On the 1.5 mm shaft of a small brushless motor, this gear starts the reduction of a servo: 25,800 rpm, and 14.2 mN m at stall. It drives a brass wheel of 50 teeth at 5 : 1, module 0.3, 20° pressure angle, profile shift -0.4, with 9 mm between axes; the wheel's teeth lie from 0.3 to 1.3 mm above the motor's face. The shaft ends 1.85 above that face, a fixed wall with a 4.2 bore surrounds the gear except at the mesh, and 20,000 a year are to be made.

The ratio asks for 10 teeth. A shift of +0.4 matches the wheel's and nearly removes the undercut that so few teeth would have. The gear is then 3.84 over its tips, with 0.18 of air in the 4.2 bore.

Tooth force is only 14.2 / 1.5 = 9.5 N, and the mating wheel is brass, so pre-hardened 42CrMo4 at 30 HRC is enough. It's turned, reamed and hobbed as bought. With no furnace afterwards, the small bore keeps its size.

That bore is 1.48, a 0.02 press on the shaft, and leaves 0.5 of steel under the tooth roots. A keyway would cut into that. The gear is 1.7 long against a 1.0 wheel: the extra length gives the press more grip and covers the wheel's teeth with 0.15 to spare below and 0.55 above.

The model, in OpenSCAD:

```openscad
// Motor pinion. Origin: on its axis, at its underside, which sits 0.15 above the motor's face.

$fn = 96;
eps = 0.01;

pressure_angle = 20;
backlash = 0.01;  // each gear's teeth are cut this much thin

// An involute spur gear; shift is in modules.
gear_module = 0.3;
teeth = 10;
shift = 0.4;

length = 1.7;
motor_shaft = 1.5;
motor_press = 0.02;
bore = motor_shaft - motor_press;

function radius(addendum) = gear_module * (teeth / 2 + shift + addendum);

tip = radius(1);
root = radius(-1.25);
base = gear_module * teeth / 2 * cos(pressure_angle);
flank_foot = max(base, radius(-0.8));
edge = gear_module / 2;
pitch = 360 / teeth;

flank_steps = 16;
root_steps = 24;

function involute(angle) = tan(angle) * 180 / PI - angle;

// Half the angle that a tooth takes at radius r, in degrees.
function half_tooth(r) =
    let (thickness = PI / 2 + 2 * shift * tan(pressure_angle) - backlash / gear_module)
    thickness / teeth * 180 / PI + involute(pressure_angle) - involute(acos(min(1, base / r)));

function polar(r, angle) = [r * cos(angle), r * sin(angle)];

// One tooth on +x and the round root after it.
function tooth() =
    let (
        // Closer together near the foot, where the flank curves most
        radii = [for (i = [0:flank_steps]) flank_foot + (tip - flank_foot) * pow(i / flank_steps, 2)],
        gap = pitch / 2 - half_tooth(flank_foot),
        half_width = flank_foot * sin(gap),
        depth = flank_foot * cos(gap) - root,
        root_r = (pow(half_width, 2) + pow(depth, 2)) / (2 * depth),
        sweep = atan2(half_width, root_r - depth)
    )
    concat(
        [for (r = radii) polar(r, -half_tooth(r))],
        [[tip, 0]],
        [for (i = [flank_steps:-1:0]) polar(radii[i], half_tooth(radii[i]))],
        [for (i = [1:root_steps - 1])
            let (a = sweep * (2 * i / root_steps - 1))
            polar(root + root_r, pitch / 2) - polar(root_r, pitch / 2 - a)]
    );

// The gear's outline, with round roots and one tooth on +x.
module toothed() {
    outline = tooth();
    polygon([
        for (k = [0:teeth - 1], p = outline)
            [p[0] * cos(k * pitch) - p[1] * sin(k * pitch),
             p[0] * sin(k * pitch) + p[1] * cos(k * pitch)]
    ]);
}

// Turned envelope that chamfers the ends of the teeth.
module pinion_blank() {
    rotate_extrude()
        polygon([
            [0, -eps],
            [tip - edge - eps, -eps],
            [tip + eps, edge + eps],
            [tip + eps, length - edge - eps],
            [tip - edge - eps, length + eps],
            [0, length + eps]
        ]);
}

intersection() {
    linear_extrude(height = length)
        difference() {
            toothed();
            circle(d = bore);
        }
    pinion_blank();
}
```
